On the right of an engraver's gantry, one upright member joins the wheels, the bridge beam and the end of the drive shaft. The datum is the rail's centreline at the member's middle, rear and up positive, and the bench is 68 mm below. Two wheels on M5 axles sit at ±25, +20 mm. A third at 0, -20 mm stands on an adjustable eccentric with a 7.12 mm collar, fitted from the inside. The beam, 20 mm square with one M5 thread in its end, is centred at -11, +108 mm; its cradle has M5 threads 15 mm to each side. A 6 x 1.5 mm belt's tail passes out 6.7 mm above the beam's centre. The shaft, at 0, +68 mm, runs in a flanged bearing, 11 mm outside with a 12.5 mm flange, and is pulled with 44 N. The wheels carry 13 N. Travel ends against 6 mm sleeves on the rail's side. We need 20,000 a year.

Every interface lies in one plane, so this is a flat plate, stamped from 3 mm 5052. The loads are small; what matters is that the axles and shaft stay in line. So the axle holes (5.1 mm), the eccentric's hole (7.2 mm) and the bearing seat (11 mm H7) are reamed after piercing. A 0.3 mm chamfer on the inner face leads the eccentric's collar in.

The bearing goes in from outside until its flange meets the plate. Two 5.1 mm holes, 10.35 mm to each side of the shaft, take screws whose heads overlap the flange and keep it there.

Three 5.5 mm holes in a row hold the beam and its cradle, and their play lets the cradle be pushed up against the beam before tightening. An 8 x 2.6 mm slot lets the belt's tail out. The plate is widest at the upper wheels and ends 36 mm above the bench. A 15 x 52 mm window lies between the wheels.

The part in build123d (millimetres):

```python
"""Right plate. Heights (y) count from the bench, 68 below the rail's centreline; x points to the rear, and z = 0 is the inner face."""

from build123d import *

RAIL = 20
FRAME_H = 78
RAIL_Z = FRAME_H - RAIL / 2
PLATE_T = 3
M5_HOLE = 5.5
SHIM_D = 8
WHEEL_ROW = 20
WHEEL_SPAN = 25
AXLE_BORE = 5.1
ECCENTRIC_HOLE = 7.2
LEAD_IN = 0.3
XBEAM_OFFSET = -11
XBEAM_Z = 176
SHAFT_Z = 136
SIDE_HALF = [(25, 36, 6), (30.5, 72, 20), (40.5, 88, 14), (32, 106, 20), (32, 187, 4)]
SIDE_WINDOW, SIDE_WINDOW_Z = (15, 52), 90
BELT_SLOT, BELT_SLOT_Z = (8, 2.6), XBEAM_Z + 6.7
SADDLE_SCREW = 15
END_BEARING_D = 11
END_FLANGE_D = 12.5
END_SCREW = (END_FLANGE_D + SHIM_D) / 2 + 0.1  # each head bears on a shim and overhangs the flange
BASE = (Align.CENTER, Align.CENTER, Align.MIN)
CUT = Mode.SUBTRACT


def rounded(corners):
    """A polygon of corners (x, y, radius)."""
    with BuildSketch() as sketch:
        with BuildLine():
            Polyline([corner[:2] for corner in corners], close=True)
        make_face()
        for x, y, radius in corners:
            if radius:
                fillet(sketch.vertices().sort_by_distance((x, y, 0))[0], radius)
    face = sketch.sketch.face()
    return face if face.normal_at().Z > 0 else -face


def both_sides(half):
    return half + [(-x, y, r) for x, y, r in reversed(half)]


def gantry_outline():
    """The outline, with the holes for the wheels and the beam's screws, the window and the slot for the belt's tail."""
    with BuildSketch() as sketch:
        add(rounded(both_sides(SIDE_HALF)))
        with Locations([(side * WHEEL_SPAN, RAIL_Z + WHEEL_ROW) for side in (-1, 1)]):
            Circle(AXLE_BORE / 2, mode=CUT)
        with Locations((0, RAIL_Z - WHEEL_ROW)):
            Circle(ECCENTRIC_HOLE / 2, mode=CUT)
        with Locations((0, SIDE_WINDOW_Z)):
            RectangleRounded(*SIDE_WINDOW, 4, mode=CUT)
        with Locations([(XBEAM_OFFSET + k * SADDLE_SCREW, XBEAM_Z) for k in (-1, 0, 1)]):
            Circle(M5_HOLE / 2, mode=CUT)
        with Locations((XBEAM_OFFSET, BELT_SLOT_Z)):
            SlotOverall(*BELT_SLOT, mode=CUT)
    return sketch.sketch


def eccentric_lead_in(height, face):
    """The chamfer at the mouth of an eccentric's hole, on the plate's face at z = face."""
    with BuildPart() as part:
        with Locations(Pos(0, height, face) * Rot(X=180 if face else 0)):
            Cone(ECCENTRIC_HOLE / 2 + LEAD_IN, ECCENTRIC_HOLE / 2, LEAD_IN, align=BASE)
    return part.part


with BuildPart() as part:
    extrude(gantry_outline(), PLATE_T)
    with Locations((0, SHAFT_Z)):
        Hole(END_BEARING_D / 2)  # H7
    with Locations([(side * END_SCREW, SHAFT_Z) for side in (-1, 1)]):
        Hole(AXLE_BORE / 2)
    add(eccentric_lead_in(RAIL_Z - WHEEL_ROW, 0), mode=CUT)

result = part.part
```
